The control surface of a drone's wing is moved by a rod below the wing; this lever joins the two. Measure from the hinge line, aft and down, in mm.

- Rod end: a fork with a 1.4 gap and an M1.6 screw as its pin, centred 0.6 aft and 10.5 down. The fork comes from the front and is 4.5 deep from the pin.
- Control surface: nylon, 4 thick at 5.5 aft and 2.5 thick at 14 aft. The lever may be let in and bonded there, but must not break through the top, which lies 0.3 above the hinge line.
- The servo can push or pull with 0.2 N·m on an equal 10.5 lever: 19 N.
- Travel is 25° each way, several times a second in gusts, so play at the pin matters.
- Two to an aircraft, 200 a year.

The fork's 1.4 mm gap leaves room for a flat lever of 1.2 mm, so this is a sheet part. Phenolic laminate is stiff, bonds well and wears slowly round a pin. The outline is cut by laser, and the eye is drilled to 1.65 mm afterwards because a burnt edge would give play on an M1.6 screw.

The pin sits almost under the hinge, and I bond into the surface from 5.5 to 14 mm aft, where its thickness is given. The lever therefore leans forward from an 8.5 mm wide tab, which stops 0.9 mm below the hinge line and so leaves the top skin whole.

The weakest section runs slantwise from the tab's front corner and is 5.1 mm wide. At 25° of travel the rod pulls with 21 N: 21 N × 6 mm over 5.1 mm³ is about 25 MPa, which is low for laminate. The lever reaches only 2.8 mm ahead of the eye's centre, so the fork swings without touching its own root. The lower corners are rounded to 2.4 mm.

CAD program (OpenSCAD, mm):

```openscad
// Elevon horn: the lever on the control surface. Its origin lies on the hinge line; x runs aft, y up and z along the hinge.

$fn = 96;

HORN_T = 1.2;
HORN_TAB = [5.5, 14, -0.9];
ROD_EYE = 1.65;
FILLET = 2.4;

y0 = HORN_TAB[0];
y1 = HORN_TAB[1];
top = HORN_TAB[2];
eye = [0.617, -10.482];  // HORN_L = 10.5 from the hinge line

foot = eye.y - 2.8;
slope = atan2(-4.4 - foot, y1 - (eye.x + 3));  // of the lower edge, up to the tab

function arc(centre, r, from, to, steps = 24) =
    [for (i = [0:steps]) let (a = from + (to - from) * i / steps) centre + r * [cos(a), sin(a)]];

module side() {
    difference() {
        polygon(concat(
            [[y0, top], [y0, -5], [eye.x - 2.8, eye.y + 1.2]],
            arc([eye.x - 2.8 + FILLET, foot + FILLET], FILLET, 180, 270),
            arc([eye.x + 3 - FILLET * tan(slope / 2), foot + FILLET], FILLET, 270, 270 + slope),
            [[y1, -4.4], [y1, top]]
        ));
        translate(eye)
            circle(d = ROD_EYE);
    }
}

translate([0, 0, -HORN_T / 2])
    linear_extrude(height = HORN_T)
        side();
```
